In a robotic mower, 100,000 a year, an arm carries the blade motor and swings it 40° about an upright pivot; heights are in mm above the blades. At the pivot it must hold a steel hub insert, a 14 mm hexagon from 17 to 33 high with a 17 mm hexagonal collar 3 thick at its middle, under a bearing housing 36 across that ends at 34, and stop lugs meet its flanks 8 to 24 from the pivot. The motor, 56 across and 46 long, stands at 118 from the pivot on a seat at 22, with four M4 screws on a 22 mm radius and a 16 mm shaft seal below; a cap at 70 and a guard at 19 share three screw places on a 39.2 mm radius, the guard's roof lies flat under the arm and has 5 mm drain holes 22, 52 and 76 out from the pivot and 4, 7 and 9 off the arm's centre line, the middle one on the other side, the whole head weighs about 1.2 kg and sees 5 g bumps, and wet clippings fall on it.

The arm is moulded in PA6-GF30 round the steel insert, whose hexagons lock it against turning and pulling out. The steel stands proud at both ends, so the nut clamps no plastic.

It is an open trough with a 3 mm floor and 3.4 mm walls, 24 mm wide at the pivot and 48 at the motor. Under the bearing housing it may only reach a height of 32, so it is 13 mm deep there and then rises to 56. Just outside the hub's boss, 60 N at 105 mm bend a section of about 255 mm³: 25 MPa, low for this material.

An open trough twists easily, so two slanting ribs brace it. They make three bays, and each has a 6 mm drain hole.

The motor stands in a 59 mm cup. Three bosses on the cup take the cap's screws from above and the guard's from below.

The model, in build123d:

```python
"""Swing arm. A trough, braced against twist, from the pivot at the origin to the motor's cup."""

import math
from build123d import *

WALL = 3.0  # large mouldings
DRAFT = 1.0
FAR = 400  # a cut that runs clear of the piece
BIG, SMALL, TINY = 3.9, 2.9, 2.2  # thread-forming screws
PILOT = {BIG: 3.1, SMALL: 2.3, TINY: 1.75}
SHAFT_HUB = (34, 50)
INSERT_HEX, INSERT_COLLAR, INSERT_PROUD, INSERT_BOSS = 14, (17, 3), 0.3, 24  # the insert's faces stand proud, and no plastic is clamped
ARM_LENGTH = 118
PLATFORM_Z = 67
ARM_HALF = (12, 24)
ARM_TOP_Z = 56
SHIFT_STOP = (8, 24, 5)
ARM_DRAINS = [(-22, 4), (-52, -7), (-76, 9)]
ARM_DRAIN_D = 6
CUP_Z = (19, 70)
CUP_BORE = 59
CUP_BOSS_R = 39.2
SPINDLE_SCREW_R = 22
ARM_INSERT = Pos(0, 0, PLATFORM_Z - SHAFT_HUB[1])


def tan(degrees):
    return math.tan(math.radians(degrees))


def polar(r, degrees, about=(0, 0)):
    return about[0] + r * math.cos(math.radians(degrees)), about[1] + r * math.sin(math.radians(degrees))


def rounded(corners, inset=0.0):
    """A closed outline through corners (u, v, radius), moved inward by inset."""
    points = [Vector(c[0], c[1]) for c in corners]
    turn = math.copysign(1, sum(a.cross(b).Z for a, b in zip(points, points[1:] + points[:1])))
    bends = []
    for k, (c, p) in enumerate(zip(corners, points)):
        a, b = (p - points[k - 1]).normalized(), (points[(k + 1) % len(points)] - p).normalized()
        bend = math.copysign(1, a.cross(b).Z)
        left = Vector(-a.Y - b.Y, a.X + b.X) / (1 + a.dot(b))
        p = p + left * inset * turn
        r = max(c[2] - inset * turn * bend, 0.3) if len(c) > 2 else 0
        back = r * abs(a.cross(b).Z) / (1 + a.dot(b))
        bends.append((p - a * back, p + (left - left.normalized()) * r * bend, p + b * back))
    edges = []
    for (start, middle, end), following in zip(bends, bends[1:] + bends[:1]):
        edges += [Edge.make_three_point_arc(start, middle, end)] * 1 if (start - end).length > 1e-6 else []
        edges.append(Edge.make_line(end, following[0]))
    return Wire(edges)


def block(corners, z0, z1, draft=0.0, inset=0.0):
    """A body on an outline that is true at z0, and narrows toward z1 by the draft."""
    if not draft:
        return Solid.extrude(Face(rounded(corners, inset).moved(Pos(0, 0, z0))), (0, 0, z1 - z0))
    return Solid.make_loft([rounded(corners, inset + abs(z - z0) * tan(draft)).moved(Pos(0, 0, z)) for z in (z0, z1)], ruled=True)


def sideways(profile, inset=0.0, y=(-FAR, FAR)):
    """A side profile (x, z, radius), drawn across the mower."""
    return block(profile, -y[1], -y[0], inset=inset).moved(Rot(90, 0, 0))


def peg(at, z0, z1, d, draft=0.0):
    """A round body on z, d across at z0, that narrows toward z1 by the draft."""
    plane, length = Plane((*at, z0), x_dir=(0.6, 0.8, 0), z_dir=(0, 0, math.copysign(1, z1 - z0))), abs(z1 - z0)
    return Solid.make_cone(d / 2, d / 2 - length * tan(draft), length, plane) if draft else Solid.make_cylinder(d / 2, length, plane)


def pilot(at, seat, floor, screw):
    """The cored hole of a thread-forming screw."""
    return peg(at, seat, floor, PILOT[screw], 0.55)


def rib(a, b, z0, z1, thick=2.0):
    """A drafted rib from a to b, thick at its root z0."""
    across = Vector(a[1] - b[1], b[0] - a[0]).normalized() * thick / 2
    return block([(p[0] + s * across.X, p[1] + s * across.Y) for p, s in ((a, 1), (b, 1), (b, -1), (a, -1))], z0, z1, 0.6)


def around(shape, count, start=0.0):
    return [shape.moved(Rot(0, 0, start + 360 * k / count)) for k in range(count)]


def cut(*shapes):
    add(list(shapes), mode=Mode.SUBTRACT, clean=False)


def hexagon(flats, z0, z1):
    return block([polar(flats / math.sqrt(3), a) for a in range(0, 360, 60)], z0, z1)


def insert_body():
    """The outside of the steel hub that is moulded into the arm; z = 0 is its lower end, at the nut."""
    length, (flats, thick) = SHAFT_HUB[1] - SHAFT_HUB[0], INSERT_COLLAR
    return hexagon(INSERT_HEX, 0, length).fuse(hexagon(flats, (length - thick) / 2, (length + thick) / 2))


def arm_flank(reach):
    """Half the swing arm's width so far ahead of its pivot."""
    return ARM_HALF[0] + (ARM_HALF[1] - ARM_HALF[0]) * reach / (ARM_LENGTH - 10)


def arm_hub_z():
    """Where the plastic of the arm's hub ends."""
    return PLATFORM_Z - SHAFT_HUB[0] - INSERT_PROUD


def cup_bosses():
    return [polar(CUP_BOSS_R, a) for a in (60, 180, 300)]


def motor_cup():
    """The outside of the blade motor's cup, and what is taken out of it; the origin is on the spindle."""
    z0, z1 = CUP_Z
    body = [peg((0, 0), z0, z1, CUP_BORE + 7.6, 0.6), *[peg(at, z0, z1, 9.4, 0.6) for at in cup_bosses()], *around(rib((CUP_BORE / 2 + 1.5, 0), (CUP_BOSS_R, 0), z0, z1, 3.4), 3, 60),
            peg((0, 0), z0 + 1, z0 - 1.5, 22)]
    holes = [peg((0, 0), z0 + WALL, z1, CUP_BORE - 0.6, -0.6), peg((0, 0), z0 - 2, z0 + 4, 16), *[peg(polar(SPINDLE_SCREW_R, a), z0 - 1, z0 + 4, 4.5) for a in range(45, 360, 90)],
             *[hole for at in cup_bosses() for hole in (pilot(at, z1, z1 - 22, BIG), pilot(at, z0, z1 - 24.5, BIG))]]
    return body, holes


z0, hub, reach = CUP_Z[0], arm_hub_z(), ARM_LENGTH - 10
plan = [(0, -ARM_HALF[0]), (0, ARM_HALF[0]), (-reach, ARM_HALF[1]), (-reach, -ARM_HALF[1])]
side = sideways([(20, 0), (20, hub - 0.7), (-SHIFT_STOP[1] - 2, hub - 0.7), (CUP_BORE / 2 + 4 - ARM_LENGTH, ARM_TOP_Z), (-ARM_LENGTH, ARM_TOP_Z), (-ARM_LENGTH, 0)])
braces = [(-along, way * (arm_flank(along) - 1.8)) for along, way in ((22, -1), (50, 1), (88, -1))]
cup, holes = ([shape.moved(Pos(-ARM_LENGTH, 0, 0)) for shape in shapes] for shapes in motor_cup())
with BuildPart() as arm:
    add(block(plan, z0, ARM_TOP_Z + 2, 0.6) & side)
    cut(block(plan, z0 + WALL, ARM_TOP_Z + 3, -0.6, 3.4))
    add([*cup, peg((0, 0), z0, hub, INSERT_BOSS + 0.4, DRAFT), *[rib(a, b, z0 + 1, ARM_TOP_Z, 2.6) & side.moved(Pos(0, 0, -1)) for a, b in zip(braces, braces[1:])]])
    cut(*holes, insert_body().moved(ARM_INSERT), *[peg(at, z0 - 1, z0 + 4, ARM_DRAIN_D) for at in ARM_DRAINS])

result = arm.part
```
